Four equal posts carry the neck and head of a robot above its waist. Please design the post; we use 600 a year.

Datum is the waist deck's top face, on the robot's axis, with y forward. The posts stand at (±74, 35) and (±45, −65). The neck plate's underside is 279 mm up. The deck is 5 mm thick and the neck plate 4 mm, and both have a 5.5 mm hole on each post's centre.

An upright plate for the outer shells lies against the rear faces of the front two posts, at y = 25. It stands on the deck and is held at 77 and 167 mm up; the fixings must adjust to its holes at assembly.

The worst load is a person pushing the robot sideways with 110 N near the neck plate. The space is dry and indoors.

Two needs decide the section: threads on the centre line at both ends, and a fixing on one face that can slide. A 20 × 20 mm slotted profile in aluminium 6063 has both. Its 4.2 mm centre bore is the tapping size for M5, and its slots take nuts at any height. Making the post is then one saw cut to 279 mm and two M5 threads, 15 mm deep. A turned pillar would need cross holes, and those would have to match the plate's.

At x = ±74 and y = 35, the 20 mm section puts the rear face at y = 25, where the upright plate lies.

The push gives each post 27.5 N. Held at both ends, it bends with 27.5 × 279 / 2 = 3.8 N·m, and 3,800 / 750 = 5 MPa. Strength is no issue; the section is set by the threads and slots.

The part in FreeCAD (millimetres):

```python
"""Upper post. The origin is the centre of its foot, on the waist deck, with Z up; WAIST_Z and NECK_PLATE_Z are heights above the floor."""

import FreeCAD as App
import Part
from FreeCAD import Vector

WAIST_Z = 668
WAIST_T = 5
WAIST_TOP = WAIST_Z + WAIST_T
NECK_PLATE_Z = 952
POST, POST_BORE, POST_THREAD = 20, 4.2, 15  # 20 x 20 profile, slot 6
POST_SLOT = [(3.1, 10), (3.1, 8.2), (5.5, 8.2), (5.5, 6.6), (2.8, 3.9)]
UP = Vector(0, 0, 1)
DOWN = Vector(0, 0, -1)


def post(length):
    slot = [*POST_SLOT, *((-x, y) for x, y in POST_SLOT[::-1])]
    outline = Part.makePolygon([Vector(x, y, 0) for x, y in [*slot, slot[0]]])
    groove = Part.Face(outline).extrude(UP * length)

    body = Part.makeBox(POST, POST, length, Vector(-POST / 2, -POST / 2, 0))
    cuts = [groove.rotated(Vector(0, 0, 0), UP, angle) for angle in (0, 90, 180, 270)]
    cuts.append(Part.makeCylinder(POST_BORE / 2, length))
    for point, way in [(Vector(0, 0, 0), UP), (Vector(0, 0, length), DOWN)]:
        cuts.append(Part.makeCylinder(5 / 2, POST_THREAD, point, way))
    for tool in cuts:
        body = body.cut(tool)
    return body


def make_upper_post():
    return post(NECK_PLATE_Z - WAIST_TOP)


result = make_upper_post()
Part.show(result)
```
